The wrist of a palletizing arm swings on a shaft fixed in the forearm's tip. Please design that shaft; 300 a year.

All positions count from the tip's middle plane. The tip is cast aluminium, 56 mm wide, with a Ø28 H7 bore. On each side a taper roller bearing 32005, bore 25 and 15 wide, has its inner face 39 mm out. Lip seals for Ø32 run between 32.5 and 38.5 mm out. On the far side a loose ring, Ø32 and 11 long, already fills the space between tip and bearing. End covers leave 114 mm overall.

The shaft must not turn or creep in the tip, and both bearings are set by pressing them toward each other. The levelling rod pulls well outside the near bearing, which with payload and wrist sees up to about 1 kN. It rocks through 125°, indoors.

Strength is no issue here. With 1 kN on one bearing, 18.5 mm from the tip's face, a Ø25 journal would see 1,000 × 18.5 / 1,534 = 12 MPa. Fits and shoulders shape the shaft.

The body is Ø28.03, a press fit in the tip. On the near side a Ø32 collar, 11 mm long, does three jobs: it stops against the tip, carries the seal's lip and locates the bearing. The far side has no collar, so the shaft can go in from the near side, its Ø25 journal passing freely through the bore. An M10 thread in the far end lets a screw draw it home.

The body ends 1 mm inside the tip's far face, so the loose ring bears on the tip and not on the shaft. The journals are Ø25.02, tight in the bearings, and end 1 mm short of their outer faces, 106 mm overall.

I take 42CrMo4, turned, with body, collar and journals ground in one set-up so that both bearings share one axis.

The body and the near journal each have a groove right against the collar, 2 mm wide and 0.3 mm deep, with corners of 0.3 mm radius and a 45° run-out. A grinding wheel can't produce a square corner: without the grooves, the radius it leaves can hold the collar off the tip, or the bearing off the collar, as a 32005's own corner may clear only 0.6 mm. The far journal needs no groove, since the loose ring stays 1 mm clear of its corner.

The grooves leave Ø27.4 at the tip's face, which sees 1,000 × 18.5 / 2,026 = 9 MPa, and Ø24.4 in the journal, 7.5 mm from the bearing's middle, which sees 1,000 × 7.5 / 1,430 = 5 MPa. Even four times that at their corners is little for 42CrMo4.

The model, in OpenSCAD:

```openscad
// Wrist shaft. It is drawn into the forearm's tip up to its collar; the spacer bears on the tip's other side.

$fn = 96;

LEAD_IN = 0.5;  // chamfer at the mouth of a seat
PITCH = 1.5;  // M10
TAP_DRILL = 8.5;
DRILL_POINT = 140;
PRESS = 0.02;  // interference of a bearing's inner ring
CUP_PRESS = 0.03;  // and of a cup or shaft in a casting
TAPER_BORE = 25;
TAPER_W = 15;
SEAL_LAND_D = 32;
TIP_HALF = 28;
WRIST_BEARING = 39;
WRIST_SHAFT_D = 28;
GROOVE_W = 2;  // against the collar, clear of the grinding wheel's corner
GROOVE_DEPTH = 0.3;  // also the radius of its corners

WRIST_SHAFT_END = WRIST_BEARING + TAPER_W - 1;
WRIST_BODY_D = WRIST_SHAFT_D + CUP_PRESS;
WRIST_JOURNAL_D = TAPER_BORE + PRESS;
WRIST_BODY_END = 1 - TIP_HALF;
DRAW_THREAD_D = 10;
DRAW_THREAD_DEPTH = 16;

eps = 0.01;

function reversed(points) = [for (i = [len(points) - 1 : -1 : 0]) points[i]];

// The end of a ground diameter at a shoulder, with a groove that runs out at 45 degrees;
// way: from the shoulder along the diameter, 1 or -1.
function groove(d, shoulder, way) =
    let (r = d / 2, g = GROOVE_DEPTH, runout = GROOVE_W - g - g * tan(22.5))
    [
        for (a = [-90 : 15 : 0]) [r - g * cos(a), shoulder + way * (g + g * sin(a))],
        for (a = [0 : 15 : 45]) [r - g * cos(a), shoulder + way * (runout + g * sin(a))],
        [r, shoulder + way * GROOVE_W]
    ];

module wrist_shaft_profile() {
    journal = WRIST_JOURNAL_D / 2;
    body = WRIST_BODY_D / 2;
    collar = SEAL_LAND_D / 2;
    polygon([
        [0, -WRIST_SHAFT_END],
        [journal - LEAD_IN, -WRIST_SHAFT_END],
        [journal, -WRIST_SHAFT_END + LEAD_IN],
        [journal, WRIST_BODY_END],
        [body - LEAD_IN, WRIST_BODY_END],
        [body, WRIST_BODY_END + LEAD_IN],
        each reversed(groove(WRIST_BODY_D, TIP_HALF, -1)),
        [collar, TIP_HALF],
        [collar, WRIST_BEARING - LEAD_IN],
        [collar - LEAD_IN, WRIST_BEARING],
        each groove(WRIST_JOURNAL_D, WRIST_BEARING, 1),
        [journal, WRIST_SHAFT_END - LEAD_IN],
        [journal - LEAD_IN, WRIST_SHAFT_END],
        [0, WRIST_SHAFT_END]
    ]);
}

// A tapped hole that goes up from the origin, with the drill's point beyond the thread.
module tapped_hole(d, depth) {
    deep = depth + ceil(2.5 * PITCH);
    point = TAP_DRILL / 2 / tan(DRILL_POINT / 2);
    rotate_extrude()
        polygon([
            [0, -eps],
            [d / 2, -eps],
            [d / 2, depth],
            [TAP_DRILL / 2, depth],
            [TAP_DRILL / 2, deep],
            [0, deep + point]
        ]);
}

difference() {
    rotate_extrude() wrist_shaft_profile();

    // draw thread
    translate([0, 0, -WRIST_SHAFT_END])
        tapped_hole(DRAW_THREAD_D, DRAW_THREAD_DEPTH);
}
```
